A legrest's latch lever must always return to its hooked position. This spring turns it.

- It sits round the neck of a fixed post: 7.5 mm across and 8.4 mm long, on the lever's pivot axis.
- Ahead of the pivot, one end pushes on the legrest's upright, a 22 mm tube whose axis is 15.5 mm outboard and 7 mm ahead of the pivot.
- The other end pushes on the flat inner face of the lever, 7 mm inboard of the pivot; that face reaches 15 mm ahead.
- The lever rests at 0°, sits 17° open when latched, and is pressed to 28°.
- Torque wanted when latched: about 0.2 Nm.
- Rain and road salt, -20 to 50 °C.
- Quantity: 20,000 a year.

Torque about a fixed post, with two surfaces to push on, calls for a torsion spring. Hard stainless wire stands the salt without a coating.

The upright's surface is only 6 mm from the pivot axis. A coil of 1.4 mm wire on a 9.6 mm mean diameter is 11 mm outside, which clears it by 0.5 mm, and 8.2 mm inside, which leaves 0.7 mm of play on the neck. About 4.5 turns at 1.45 mm pitch take 7.9 mm of the neck's 8.4 mm.

The rate is E·d⁴ / (64·D·n), about 4.5 Nmm per degree. For 0.2 Nm at 17° the spring must be wound 44°, so its legs are coiled some 27° wider than they sit. At 28° the wire sees about 930 MPa, which needs hard-drawn wire.

Both legs leave the coil straight and point forward: 9 mm long on the upright, 13 mm on the lever.

CAD program (CadQuery, mm):

```python
"""Latch spring, drawn wound, as it sits with the lever at 0°; coil it with its legs some 27° apart.

Z is the pivot axis, and the legs point to -Y.
"""

from math import asin, degrees
import cadquery as cq

LEVER_T = 1.5
LEVER_WEB = 8.5
LATCH_WIRE, LATCH_COIL_R, LATCH_PITCH, LATCH_TURNS, LATCH_LEGS = 1.4, 4.8, 1.45, 4, (9, 13)
LATCH_SPLAY = degrees(asin((LEVER_WEB - LEVER_T - LATCH_WIRE / 2 - LATCH_COIL_R) / LATCH_LEGS[1])) + 0.5
LATCH_LEAN = 6.6  # of the leg on the upright


def level(way):
    """A spring's legs leave its coil square to the axis."""
    return cq.Vector(way.x, way.y, 0).normalized()


def latch_spring_path():
    turns = LATCH_TURNS + (180 - LATCH_SPLAY + LATCH_LEAN) / 360
    coil = cq.Wire.makeHelix(LATCH_PITCH, turns * LATCH_PITCH, LATCH_COIL_R).Edges()[0]
    start, end = coil.startPoint(), coil.endPoint()
    first_leg = cq.Edge.makeLine(start - level(coil.tangentAt(0)) * LATCH_LEGS[0], start)
    last_leg = cq.Edge.makeLine(end, end + level(coil.tangentAt(1)) * LATCH_LEGS[1])
    return cq.Wire.assembleEdges([first_leg, coil, last_leg])


path = latch_spring_path()
d = LATCH_WIRE

result = (
    cq.Workplane("XZ", origin=(LATCH_COIL_R, -LATCH_LEGS[0], 0))
    .circle(d / 2)
    .sweep(path, transition="transformed")
)
```
